Circuit boards ride on belts along a rail, and something on top of that rail has to hold their edge down. In the working stage a blade presses the board up against it, so its underside sets the height of the board's face.

The rail's top is flat and 12.7 mm wide. Take x = 0 in the middle of a stage; stages repeat every 544 mm. The blade pushes 3.6 to 5.1 mm in from the rail's inner face with 380 N. The shortest board meets it only from x 206 to 231. On the opposite rail the piece is turned round, so there the same load comes at the other end.

Nozzles with a wide disc pass over it: stay within 7 mm above the rail. Board edges are pressed against the underside all day. Make 2,400 a year.

A flat strip does this: 538 x 17.7 mm, covering the rail's 12.7 mm and reaching 5 mm over the board's edge. It leaves 6 mm to the next stage's strip. I laser-cut it from 1.9 mm stainless 304, because a coating would wear where boards are clamped and would shift the clamping height.

Five M3 screws hold it along the rail's middle. One pair, at 205 and 230, stands over the stretch where the shortest board is clamped. The same pair at the other end lets one piece serve both rails.

The strip pries about its back edge, so the screws carry 380 x 17 / 6.35 = 1,020 N, about 510 N each. The bending arm from blade to screws is 10.7 mm. Taken over 40 mm of length, less two 3.4 mm holes, 4,070 / (33.2 x 1.9² / 6) = 204 MPa. That is right at the 205 MPa yield, so the clamping force must not grow, and the strip has to be tested. With low button heads it stands about 3.6 mm above the rail.

The part in FreeCAD (millimetres):

```python
"""Top strip."""

import FreeCAD as App
import Part
from FreeCAD import Vector

CLEAR = {1.6: 1.8, 2: 2.4, 2.5: 2.9, 3: 3.4, 4: 4.5, 5: 5.5, 6: 6.6, 8: 9, 12: 13.5}
SHEET = 1.9
FRAME = (1642, 12.7, 76.2)
TOP_STRIP, TOP_STRIP_SCREWS = (538, 5), (-230, -205, 0, 205, 230)

part = Part.makeBox(TOP_STRIP[0], TOP_STRIP[1] + FRAME[1], SHEET, Vector(-TOP_STRIP[0] / 2, -FRAME[1], 0))
corners = [e for e in part.Edges if abs(e.BoundBox.ZLength - SHEET) < 0.01]
part = part.makeFillet(3, corners)

holes = [Part.makeCylinder(CLEAR[3] / 2, SHEET, Vector(u, -FRAME[1] / 2, 0)) for u in TOP_STRIP_SCREWS]
part = part.cut(holes)

result = part
Part.show(result)
```
